Four automatic powder guns ride up and down on one horizontal bar, which this brief asks for. Clamps 40 mm wide, bored for a 30 mm round, hold everything. Measured from one end, the only support is at 360 mm and the guns are at 65, 440, 815 and 1,190 mm. Together they weigh up to 15 kg with their hoses, and the lift reverses at about 3 m/s². The bar may sag by at most 8 mm at the outermost gun, at rest. Every clamp must be free to slide and turn when it is slackened. The guns are electrostatic, so the bar has to conduct to the clamps and take an earth lead with an M4 screw near 1,000 mm. 200 bars a year.

A round tube suits clamps that slide and turn, and 30 mm is given. What I choose is metal, wall and length. Aluminium 6061-T6 is light on a moving carriage, and left bare it conducts through every clamp.

The long side decides the wall. With 36.8 N at each gun, the moment at the support is 36.8 x (0.08 + 0.455 + 0.83) = 50 N m. A 3 mm wall has a section modulus of 1,565 mm³, so 32 MPa at rest and about 42 MPa at a reversal. Strength isn't the problem, droop is: the bar sags about 6 mm at the last gun. A 2 mm wall would sag about 8 mm and leave no margin.

The tube is sawn to 1,250 mm, which leaves 40 mm beyond the last clamp. A 4.5 mm hole goes right through at 1,000 mm for the earth screw. Only the last gun hangs outboard of it, so it weakens the bar where the moment is just 7 N m.

The part in build123d (millimetres):

```python
"""Gun bar."""

from build123d import *

CLEAR = {3: 3.4, 4: 4.5, 5: 5.5, 6: 6.6, 8: 9, 10: 11, 12: 13}  # ISO 273 clearance holes
TUBE_D = 30
GUN_BAR_WALL = 3
BOND_Y = 420
GUN_BAR_Y = -580
GUN_BAR_L = 1250
CUT = Mode.SUBTRACT


def both(half):
    return -half, half


def rod(d, span, axis="z", at=((0, 0),), mode=Mode.ADD):
    """Cylinders along an axis; at holds their other two coordinates."""
    mid = sum(span) / 2
    with Locations(*({"x": (mid, u, v), "y": (u, mid, v), "z": (u, v, mid)}[axis] for u, v in at)):
        Cylinder(d / 2, abs(span[1] - span[0]), rotation={"x": (0, 90, 0), "y": (90, 0, 0), "z": (0, 0, 0)}[axis], mode=mode)


def holes(d, span, axis="z", at=((0, 0),)):
    rod(d, span, axis, at, CUT)


def ring(d, bore, length):
    with BuildPart() as part:
        rod(d, (0, length))
        holes(bore, (0, length))
    return part.part


with BuildPart() as part:
    add(ring(TUBE_D, TUBE_D - 2 * GUN_BAR_WALL, GUN_BAR_L))
    holes(CLEAR[4], both(TUBE_D), "y", [(0, BOND_Y - GUN_BAR_Y)])  # for the earth lead's screw

result = part.part
```
